Design the soft cover for the right-hand side of a robot's turning waist. The datum is on the waist axis, 3 above the fixed cone below, which is 200 in radius at its top. X points forward, Y left and Z up.

- Inside: an iron turret with a barrel of radius 134 at Z = 13 and a deck of radius 180 at Z = 62. Both may be tapped. Between them a ledge of radius 188.5 runs from Z = 33 to 48.
- Outside: the upper arm swings about a level axis at X = 150, Z = 280. Its soft end has a radius of 152 and its waist is 200 wide, halfway along 790. It moves to the right of Y = -88, and its forward stop is 123° from upright. Its soft covers unscrew, and its bare end has a radius of 128. The shoulder joint behind it has a radius of 121.
- A 34 mm cable loop leaves sideways, near X = -68, Z = 130.
- Covers for the rear and left meet this one at Y = -62, but at Y = 0 ahead of X = 100 and below Z = 58. Above Z = 280 they take over.

People lean on it. It must come off with the arm in place. 300 a year.

The cover is a shell of self-skinning polyurethane foam, 12 thick, with no hard carrier. It gives when someone bumps it, and its mould is cheap enough for 300 a year.

It follows a skirt that widens from radius 200 at the foot to 210, and closes on top with a shelf at Z = 182. Under the arm the shelf is hollowed to radius 157, 5 clear of the arm's end. In front it falls away at about 21°, so the arm at its forward stop still clears it by about 4.

Behind the arm a wall rises from the shelf to Z = 280. It does not close round the shoulder joint, but leaves the lower half of an opening of radius 141. That is 11 less than the arm's soft end, so the arm's own covers come off first. With the arm upright, this one then pulls off sideways, 13 clear of the bare end.

A window 72 × 82 lets the cable loop out. Closed all round, it would keep the cover threaded on the cable. So a slit is cut after moulding at X = -68, from the window's top edge across the shelf and up the wall to Z = 280. The foam spreads there, and the cover drops off the cable.

Seven M5 screws hold it on posts, five round the barrel and two on the deck, one on each side of the slit. Each passes a metal sleeve that keeps it from crushing the foam, and its head lies sunk. The foot also has a small notch.

CAD program (CadQuery, mm):

```python
"""Turret side cover."""

import math
import cadquery as cq

J2_AHEAD = 150
J2_HIGH = 1180
TURRET_Z = 900
SHOULDER = J2_HIGH - TURRET_Z
FOAM = 12
SEAM = 0.8
UNDER_HEAD, HEAD_ROOM, PAD = 6, 11, 16
COVER_SLEEVE = (5.3, 7, PAD, UNDER_HEAD)
SLEEVE_FLANGE = 1
SKIRT = ((200, 0), (210, 56))  # radius and height of its foot and of its knee
TURRET_SIDE, TURRET_SEAM, SHELF_TOP = -82, -62, 182
TURRET_SLOPE = [(-240, -60), (240, -60), (240, 200), (130, 415), (27, 415), (-240, 174)]
TURRET_SHELF = [(-240, -60), (240, -60), (240, 80), (100, 133), (90, SHELF_TOP), (-240, SHELF_TOP)]  # its front falls away under the upper arm as that lies at its forward stop
DRUM_R, DRUM_START = 153, -84
CHIN, CHIN_Y = [(120, 60), (216, 60), (262, 190), (120, 190)], (-76, 120)
TURRET_WINDOW, TURRET_EYE = ((-104, -32), (86, 168)), (HEAD_ROOM / 2, (0, 157))
SKIRT_NOTCH = (-53, 36, 5)  # angle, wide, high
ARM_R = 152
TURRET_TOP, TOP_STANDOFF = 62, 105
SKIRT_Z, SKIRT_ROOT, SKIRT_STANDOFF = 13, 134, 55


def polar(r, angle):
    return r * math.cos(math.radians(angle)), r * math.sin(math.radians(angle))


def block(x, y, z):
    return cq.Workplane("XY", origin=(x[0], y[0], z[0])).box(x[1] - x[0], y[1] - y[0], z[1] - z[0], centered=False)


def across_y(points, y0, y1, inset=0):
    """An outline in x and z, drawn out from y0 to y1."""
    outline = cq.Workplane("XZ", origin=(0, y0, 0)).polyline(points).close()
    if inset:
        outline = outline.offset2D(-inset, "intersection")
    return outline.extrude(y0 - y1)


def round_body(profile):
    return cq.Workplane("XZ").polyline(profile).close().revolve(360, (0, 0, 0), (0, 1, 0))


def turret_skin(wall=0):
    """The turret's skin on this side, up to y = 0."""
    (foot, _), (knee, knee_z) = SKIRT
    arm = cq.Workplane("XZ", origin=(J2_AHEAD, 10, SHOULDER)).circle(ARM_R + 5 + wall).extrude(260)
    skirt = round_body([(0, -wall), (foot - wall * 1.2, -wall), (knee - wall, knee_z), (knee - wall, 450), (0, 450)])
    body = (
        across_y(TURRET_SHELF, -240, 0, wall)
        .cut(arm)
        .union(across_y(TURRET_SLOPE, TURRET_SIDE + wall, 0, wall))
        .intersect(skirt)
    )

    chin = across_y(CHIN, CHIN_Y[0] + wall, CHIN_Y[1] - wall, wall)
    if not wall:
        chin = chin.edges().filter(lambda e: e.Center().x > CHIN[1][0] - 1 and e.Center().z < CHIN[2][1] - 1).fillet(8)

    start = DRUM_START - wall / 4
    drum = cq.Workplane("XZ", origin=(J2_AHEAD, start, SHOULDER)).circle(DRUM_R - wall).extrude(start)
    return body.union(chin).union(drum)


# The outer ends of the standoffs, z towards the screws' heads
standoff_ends = [
    cq.Location(cq.Plane((*polar(SKIRT_ROOT + SKIRT_STANDOFF, a), SKIRT_Z), (0, 0, 1), (*polar(1, a), 0)))
    for a in (-150, -112, -67, -45, -7)
] + [cq.Location((x, y, TURRET_TOP + TOP_STANDOFF)) for x, y in [(-8, -160), (-122, -108)]]

pad = cq.Workplane("XY", origin=(0, 0, SLEEVE_FLANGE)).circle(PAD / 2).extrude(24 - SLEEVE_FLANGE)

# The sleeve's hole, and room for its flange and the screw's head. The floor is a cone of 118 degrees, which the head presses into
hole = round(0.97 * COVER_SLEEVE[1], 1)  # keeps the sleeve from dropping out
rise = (HEAD_ROOM - hole) / 2 / math.tan(math.radians(59))
screw_hole = round_body([
    (0, -1),
    ((PAD + 1) / 2, -1),
    ((PAD + 1) / 2, SLEEVE_FLANGE),
    (hole / 2, SLEEVE_FLANGE),
    (hole / 2, UNDER_HEAD),
    (HEAD_ROOM / 2, UNDER_HEAD + rise),
    (HEAD_ROOM / 2, UNDER_HEAD + 24),
    (0, UNDER_HEAD + 24),
])

# The cover comes off with the upper arm in place
gap = -SEAM / 2
region = block((-999, 999), (-999, TURRET_SEAM + gap), (-999, SHOULDER + gap)).union(
    block((100, 999), (-999, gap), (-999, CHIN[0][1] - 2 + gap))
)

# The part of the skin that lies in the region, hollowed, with a pad and a sunk hole for each screw
room = turret_skin(FOAM)
for end in standoff_ends:
    room = room.cut(cq.Workplane(obj=pad.val().moved(end)))

cover = turret_skin().intersect(region).cut(room)
for end in standoff_ends:
    cover = cover.cut(cq.Workplane(obj=screw_hole.val().moved(end)))

angle, wide, high = SKIRT_NOTCH
notch = block((150, 250), (-wide / 2, wide / 2), (-1, high)).rotate((0, 0, 0), (0, 0, 1), angle)

# From the window to the top edge, so that the foam spreads and the cover comes off the cable. It is cut after moulding, and drawn as wide as a seam
(left, right), (bottom, top) = TURRET_WINDOW
middle = (left + right) / 2
slit = block((middle - SEAM / 2, middle + SEAM / 2), (-250, TURRET_SEAM), (top - 1, SHOULDER))

window = block((left, right), (-250, -150), (bottom, top)).edges("|Y").fillet(4)
eye_r, (eye_x, eye_z) = TURRET_EYE
eye = cq.Workplane("XZ", origin=(eye_x, -190, eye_z)).circle(eye_r).extrude(60)

result = cover.cut(notch).cut(slit).cut(window).cut(eye)
```
